The upright that carries a plate camera's lens panel slides sideways on a carriage. Heights are from its sole, widths from its centre plane. Below is a 60 degree cross dovetail, 7 mm wide at its top, 1.75 mm up. An M4 shift screw lies 6.55 mm up, in a fixed 6.5 mm nut that reaches 10.2 mm up at the centre; shift is 8 mm each way. The lens panel is 68.4 mm wide and 64 mm high, with lower corners of 12 mm radius; it is 2.28 mm thick, but 2 mm at its edges, from 32.6 mm out. It is centred 60.35 mm up, and moves 20 mm up and 2 mm down. An upright M4 screw, 38 mm out on the near side, lifts it by a 6.5 mm cross nut, 65.35 mm up at rest; a 7 mm clip under the post's top keeps the screw from rising. All knobs have 5.8 mm necks, 3 mm long. On the far side a wire finder hinges in two 4 mm eyes with 2.5 mm shanks, 13 mm above and below the panel's centre. Folded, there is 93 mm of width. Fingers push with 5 N; 1,000 a year.

The panel must slide between two posts and leave the middle free, so the piece is a U, 87 mm wide and 11 mm thick. Milled from 6061 and painted black, it is light and needs no die.

Grooves 2.12 mm wide and 1.3 mm deep in the posts guide the panel's edges. A 20 mm disc cutter makes them, which gives their lower ends a 10 mm radius. The curves inside the U have a 20 mm radius, which leaves the panel 0.2 mm of room at its lowest. With 22 mm its full thickness would touch them after 1.7 mm, and at 2 mm it would overlap them by 0.06 mm a side. The dovetail runs right across the sole. Above it a slot 6.9 mm wide clears the nut, and its ends stop the shift at 8 mm.

The near post has a pocket open from behind for the lifting nut; its floor stops the panel 2 mm down. This is the weak place: the wall is 1.9 mm in front, 1.7 mm outside and about 1.3 mm at the rounded front corner, and the outside wall tapers to a thin edge at the back. Thinner still are two short webs at the knob's seat above it: about 0.5 mm to the round relief in the pocket's roof, and 0.75 mm to the groove. Drilled seats take the knobs' necks, and two bores in the far post take the finder's shanks.

CAD program (FreeCAD, mm):

```python
"""Standard. Its origin lies under its middle, 14.65 mm below the sole; x points to the front, y to the far side."""

from math import radians, sin, tan
import FreeCAD as App
import Part
from FreeCAD import Vector

AXIS_Z = 75
DOVETAIL = 60
SMALL_KNOB = dict(d=12, length=11.5, neck=5.8, neck_length=3, flutes=18)
KNOB_SEAT = (SMALL_KNOB["neck"] + 0.1, SMALL_KNOB["neck_length"] + 0.2)
STANDARD_X, STANDARD_T, STANDARD_EDGES, POST_IN, POST_OUT, POST_TOP, FOOT_HALF = 71.5, 11, (2, 3), 33, 43.5, (110.5, 108.5), 31
SOLE_Z, WAY_WIDTH, WAY_TOP, WAY_PLAY, SHIFT_Z, SHIFT = 14.65, 7, 16.4, (0.03, 0.1), 21.2, 8
SCREW_D = 4
NUT_D = 6.5
SHIFT_BORE = SCREW_D + 0.3
RISE_BORE = SCREW_D + 0.1
RISE_Y, RISE, NUT_Z, POCKET_TOP = -38, (-2, 20), 80, 105
POCKET_FLOOR = NUT_Z + RISE[0] - NUT_D / 2
GROOVE_Y = 34.3
GROOVE_END = 51.5
GROOVE_R = 10
PANEL_TONGUE = 2
PANEL_T = 2.28
GROOVE_X = (-PANEL_T / 2 - 0.06, PANEL_TONGUE - PANEL_T / 2 + 0.06)
FRAME_HINGE = (71, POST_OUT + 0.8)
EYES_Z = 13
EYE_D = 4
EYE_SEAT = POST_OUT - 0.6
EYE_SHANK = (2.5, 2.5)
SIDES = (-1, 1)


def outline(corners, x):
    """A face square to x through corners (y, z) or (y, z, radius)."""
    points = [Vector(x, c[0], c[1]) for c in corners]
    rounds = []
    for i, c in enumerate(corners):
        p = points[i]
        if len(c) == 2:
            rounds.append((p,))
            continue
        r = c[2]
        a = (points[i - 1] - p).normalize()
        b = (points[(i + 1) % len(points)] - p).normalize()
        half = a.getAngle(b) / 2
        middle = p + (a + b).normalize() * (r / sin(half) - r)
        rounds.append((p + a * (r / tan(half)), middle, p + b * (r / tan(half))))
    edges = []
    for i, corner in enumerate(rounds):
        edges.append(Part.LineSegment(rounds[i - 1][-1], corner[0]).toShape())
        if len(corner) == 3:
            edges.append(Part.Arc(*corner).toShape())
    return Part.Face(Part.Wire(edges))


def both(half):
    """The corners of an outline that is symmetric in u."""
    return half + [(-c[0], *c[1:]) for c in half[::-1]]


def slot(a, b, d, depth):
    """A slot of width d with its ends centred on a and b, extruded by the vector depth."""
    tip = (b - a).normalize() * (d / 2)
    side = depth.cross(b - a).normalize() * (d / 2)
    edges = [
        Part.LineSegment(a + side, b + side).toShape(),
        Part.Arc(b + side, b + tip, b - side).toShape(),
        Part.LineSegment(b - side, a - side).toShape(),
        Part.Arc(a - side, a - tip, a + side).toShape(),
    ]
    return Part.Face(Part.Wire(edges)).extrude(depth)


def drilled(at, inward, d, depth):
    """A blind hole that ends in the drill's point."""
    at, inward = Vector(*at), Vector(*inward)
    bore = Part.makeCylinder(d / 2, depth, at, inward)
    point = Part.makeCone(d / 2, 0, d / 2 * tan(radians(31)), at + inward * depth, inward)
    return bore.fuse(point)


def slant(z):
    """How far a dovetail leans over a height."""
    return z / tan(radians(DOVETAIL))


def standard_side(s):
    """Half of the U's outline; its inner curve clears the panel's full thickness at its lowest."""
    top = POST_TOP[s > 0]
    return [(s * FOOT_HALF, SOLE_Z), (s * FOOT_HALF, 30.5, 3.5), (s * POST_OUT, 38, 14), (s * POST_OUT, top, 8) if s > 0 else (s * POST_OUT, top), (s * POST_IN, top), (s * POST_IN, 29.5, 20)]


def outer(e):
    """Whether an edge lies on the outside of a post or foot."""
    c = e.CenterOfMass
    return (abs(c.y) > POST_IN + 0.5 and c.z < POST_TOP[0] - 0.1) or (abs(c.y) > FOOT_HALF - 0.1 and c.z < 34)


t, w = STANDARD_T / 2, WAY_WIDTH / 2 + WAY_PLAY[0]
body = outline(standard_side(1) + standard_side(-1)[::-1], -t).extrude(Vector(STANDARD_T, 0, 0))
for x, r in zip((-t, t), STANDARD_EDGES):
    edges = [e for e in body.Edges if abs(e.CenterOfMass.x - x) < 1e-6 and outer(e)]
    body = body.makeFillet(r, edges)

# shift: dovetail, room for the nut, and bearings for the knobs
corners = both([(w - slant(WAY_TOP - SOLE_Z - 0.3), SOLE_Z), (w - slant(WAY_TOP - SOLE_Z - 0.3), SOLE_Z + 0.3), (w + slant(WAY_PLAY[1]), WAY_TOP + WAY_PLAY[1])])
points = [Vector(x, -POST_OUT, z) for x, z in corners]
way = Part.Face(Part.makePolygon(points + points[:1])).extrude(Vector(0, 2 * POST_OUT, 0))
nut_room = slot(
    Vector(0, -(SHIFT - 0.2), SOLE_Z),
    Vector(0, SHIFT - 0.2, SOLE_Z),
    NUT_D + 0.4,
    Vector(0, 0, SHIFT_Z + 4 - SOLE_Z),
)
shift_bore = Part.makeCylinder(SHIFT_BORE / 2, 2 * FOOT_HALF, Vector(0, -FOOT_HALF, SHIFT_Z), Vector(0, 1, 0))
body = body.cut(way).cut(nut_room).cut(shift_bore)

for s in SIDES:
    body = body.cut(drilled((0, s * FOOT_HALF, SHIFT_Z), (0, -s, 0), *KNOB_SEAT))
    groove = slot(
        Vector(GROOVE_X[0], s * (GROOVE_Y - GROOVE_R), GROOVE_END),
        Vector(GROOVE_X[0], s * (GROOVE_Y - GROOVE_R), 130),
        2 * GROOVE_R,
        Vector(GROOVE_X[1] - GROOVE_X[0], 0, 0),
    )
    body = body.cut(groove)
    # seats of the wire frame's eyes
    eye_x, eye_z = FRAME_HINGE[0] - STANDARD_X, AXIS_Z + s * EYES_Z
    eye = Part.makeCylinder((EYE_D + 0.2) / 2, POST_OUT - EYE_SEAT, Vector(eye_x, POST_OUT, eye_z), Vector(0, -1, 0))
    body = body.cut(eye).cut(drilled((eye_x, EYE_SEAT, eye_z), (0, -1, 0), EYE_SHANK[0] - 0.02, EYE_SHANK[1] + 1))

# rise: a pocket from behind for nut and clip, and the screw's bearings
pocket = outline(
    [(-POST_IN + 3, POCKET_FLOOR), (-POST_IN + 3, POCKET_TOP), (RISE_Y - 3.8, POCKET_TOP, 1.3), (RISE_Y - 3.8, POCKET_FLOOR, 1.3)], -t
).extrude(Vector(t + 3.6, 0, 0))
relief = Part.makeCylinder(2.6 / 2, t + 3.6, Vector(-t, RISE_Y - 2.5, POCKET_TOP), Vector(1, 0, 0))
rise_bore = Part.makeCylinder(RISE_BORE / 2, POST_TOP[0] - POCKET_TOP, Vector(0, RISE_Y, POCKET_TOP))
body = body.cut(pocket).cut(relief).cut(rise_bore)
body = body.cut(drilled((0, RISE_Y, POST_TOP[0]), (0, 0, -1), *KNOB_SEAT))

result = body.removeSplitter()
Part.show(result)
```
